Fold-down doors on a dental mill turn on friction pivots and stay wherever they're left. Two of these blocks carry each door.

- Datum: the block's mounting face on a 3 mm steel carrier (y = 0, block toward +y) and the pivot's height (z = 0).
- The pivot axis is horizontal, at y = 9. It's a shoulder screw, 8 x 12 mm with an M6 thread 11 mm long.
- Disc springs, two friction linings and the door's arm take 9.9 mm of the shoulder. The springs press with 1,050 N and are set by turning the screw, which thread locker then holds.
- The door stops at 97° open. The arm's 16 mm wide spoke then points 47° upward from the axis, toward +y, and must rest against something on its upper side.
- The door's weight gives 5 N m there, shared by two blocks.
- The door sweeps everything beyond 40 mm from the axis.
- Both doors turn on one axis. Where they meet, the head of the next door's screw lies 0.9 mm behind the block.
- 1,200 a year.

The screw has to stay adjustable, so its shoulder mustn't bottom. It enters the block by 12 - 9.9 = 2.1 mm. I give it a seat 8.02 mm wide and 3.5 mm deep, which leaves 1.4 mm for setting the springs. The M6 thread follows, right through the plate. The screw's end stands 2.1 + 11 - 12.7 = 0.4 mm out of the back, so where the doors meet it can go only 0.5 mm deeper before it touches the next head. The springs are 1.95 mm high as set and flat at 1.8 mm, so setting them takes 0.15 mm at most, and 0.35 mm is left for worn linings.

The block is 12.7 mm 6061-T6 plate. Its outline is laser-cut, and the holes are drilled in a jig. A drill cuts too wide for a press fit, so the stop pin's hole is then reamed to 5.98 mm. The screw's seat is counterbored. The block stays within about 37 mm of the axis.

A pressed 6 mm pin is the stop. On a 28 mm radius, a spoke half 8 mm wide plus the pin's 3 mm put it at 47° + 23° = 70°, or y = 18.4, z = 26.4. It touches the spoke 25.7 mm from the axis, so half the door's moment loads it with 2.5 / 0.0257 = 97 N.

Two M4 threads in the mounting face, 16 mm below and 20 mm above the axis, hold the block. They straddle the pivot, so the door's weight pulls on one of them rather than bending the screw.

The model, in FreeCAD:

```python
"""Pivot block. Here y = 0 is the carrier's front, so the mounting face lies at y = 3.04, and the pivot is at z = 128. The arm is on the side of x = 0."""

import math
import FreeCAD as App
import Part
from FreeCAD import Vector

X = Vector(1, 0, 0)
Y = Vector(0, 1, 0)
PITCH = {3: 0.5, 4: 0.7, 5: 0.8, 6: 1, 8: 1.25, 10: 1.5}

SEAM = 3
HINGE_SEAM = 4.6
FRONT_R = 1980
DOOR_Z = 162.5
UPPER_Z = 508
THICK = 3.04


def arc_angle(z):
    return math.degrees(math.asin(z / FRONT_R))


PLINTH_CARRIER_Y = 0
PIVOT, DOOR_SWING = (12, 128), 97
SHOULDER_D = 8
SHOULDER_SEAT = 3.5
PIVOT_BLOCK_T, STOP_RADIUS, SPOKE_ANGLE, SPOKE_W = 12.7, 28, -40, 16
PIVOT_SCREW_D, PIVOT_SCREW_LENGTH = 4, 12  # ISO7380 M4x12
PIVOT_SCREWS = [Vector(PIVOT_BLOCK_T / 2, PLINTH_CARRIER_Y, z) for z in (112, 148)]


def slab(thickness, *points):
    """Extrudes along x a flat face through (y, z) or (y, z, corner radius)."""
    corners = [Vector(0, p[0], p[1]) for p in points]
    shape = Part.Face(Part.makePolygon(corners + corners[:1])).extrude(X * thickness)
    for y, z, radius in (p for p in points if len(p) == 3):
        middle = Vector(thickness / 2, y, z)
        edges = [e for e in shape.Edges if e.CenterOfMass.distanceToPoint(middle) < 0.001]
        shape = shape.makeFillet(radius, edges)
    return shape


def holes(shape, d, starts, way, depth):
    for start in starts:
        shape = shape.cut(Part.makeCylinder(d / 2, depth, start, way))
    return shape


def tap(shape, d, length, seats, way):
    """Tapped holes: blind, with the tap drill's run-out."""
    pitch = PITCH[d]
    shape = holes(shape, d, seats, way, length + 2 * pitch)
    return holes(shape, round(d - pitch + 0.01, 1), seats, way, length + 4 * pitch)


def door_stop():
    """Where the stop pin stands on a pivot block, so that the arm's spoke meets it with the door right down."""
    tilt = (arc_angle(DOOR_Z + HINGE_SEAM / 2) + arc_angle(UPPER_Z - SEAM / 2)) / 2
    angle = math.radians(SPOKE_ANGLE - tilt + DOOR_SWING) + math.asin((SPOKE_W / 2 + 3) / STOP_RADIUS)
    return PIVOT[0] + STOP_RADIUS * math.cos(angle), PIVOT[1] + STOP_RADIUS * math.sin(angle)


back = PLINTH_CARRIER_Y + THICK
pivot = slab(PIVOT_BLOCK_T, (back, 104), (22, 104, 6), (22, 135, 8), (30, 148, 6), (29, 161.5, 5), (back + 6, 161.5, 3), (back, 156))
pivot = holes(pivot, 6, [Vector(0, *PIVOT)], X, PIVOT_BLOCK_T)  # M6, for the shoulder screw
pivot = holes(pivot, SHOULDER_D + 0.02, [Vector(0, *PIVOT)], X, SHOULDER_SEAT)
pivot = holes(pivot, 5.98, [Vector(0, *door_stop())], X, PIVOT_BLOCK_T)
pivot = tap(pivot, PIVOT_SCREW_D, PIVOT_SCREW_LENGTH, PIVOT_SCREWS, Y)

result = pivot
Part.show(result)
```
